A ratchet load binder tightens chain by turning a barrel on two opposed screws. This part is the barrel's middle length. Datum: its axis and mid-length, z = 0.

- At z = ±72 it continues into two threaded end pieces, whose joint faces are rings 41.7 mm outside and 34.4 mm inside.
- A ratchet wheel, 23 mm wide with a 42 mm bore, sits at z = 0 and drives it with up to 216 N·m, both ways.
- Two handle cheeks with 42.5 mm bores slide over everything from one end, then turn on it either side of the wheel.
- Inside, 25.4 mm screws carry cross pins 25 mm long.
- Those M5 pins are put in from outside at z = ±4, at 60° and 120° round the axis. Afterwards 5 mm plugs, reaching 3.5 mm in from the wheel's seat, fill the openings without entering the bore.
- Tension 40.9 kN; no yielding at twice that, at which every binder is proof loaded.
- Outdoors, with salt and grit. 30,000 a year.

The joint faces fix the wall and the outside. I take drawn 42.4 × 4 tube in a boron steel like 23MnB4, which welds and hardens, and skim it to 41.7 mm. The wall of 3.65 mm gives 436 mm², so 40.9 kN is 94 MPa and the proof load of 81.8 kN is 188 MPa.

The wheel's torque is 10.3 kN at the surface. Hardening may move the tube by an estimated 0.1 mm, which could undo a smooth press fit. The middle 22 mm is therefore left at 42.08 mm and straight knurled, which raises it by about 0.25 mm. Once hardened, the ridges cut their own splines into the wheel's bore, yet still pass the 42.5 mm cheeks. A 0.5 mm lead at each end starts the press.

Two 5.3 mm holes let the M5 pins through. The wall there is 3.84 mm, so the 3.5 mm plugs stop short of the bore. The ends are plain and square for butt welding. The tube is tempered and powder coated after welding, with the knurl masked.

The model, in OpenSCAD:

```openscad
// Barrel.

$fn = 96;

STOP_AT = 4;
BARREL_D = 41.7;
SEAM_AT = 72;
TUBE_D = 42.4;
TUBE_WALL = 4;
TUBE_BORE = TUBE_D - 2 * TUBE_WALL;
TEETH = 12;
HUB_W = 23;
WHEEL_BORE = 42;
KNURL_FIT = 0.08;  // tight before knurling, which adds about 0.25
SEAT_D = WHEEL_BORE + KNURL_FIT;
SEAT_LEAD = 0.5;
ACCESS_D = 5.3;

// Faces out along the M5 pin and its plug at z = 4 (side 1) or z = -4 (side -1), 30 degrees either side of +Y.
module pin_plane(side) {
    angle = 90 - side * 360 / TEETH;
    translate([0, 0, side * STOP_AT])
        rotate([0, 90, angle])
            children();
}

// [radius, z] of the turned tube, from seam to seam.
function barrel_profile() =
    let (half = [
        [BARREL_D / 2, SEAM_AT],
        [BARREL_D / 2, HUB_W / 2],
        [SEAT_D / 2, HUB_W / 2 - SEAT_LEAD]
    ])
    concat(half, [for (i = [len(half) - 1 : -1 : 0]) [half[i][0], -half[i][1]]]);

module barrel() {
    difference() {
        rotate_extrude()
            polygon(concat(
                [[TUBE_BORE / 2, SEAM_AT]],
                barrel_profile(),
                [[TUBE_BORE / 2, -SEAM_AT]]
            ));
        for (side = [1, -1])
            pin_plane(side)
                cylinder(d = ACCESS_D, h = BARREL_D);
    }
}

barrel();
```
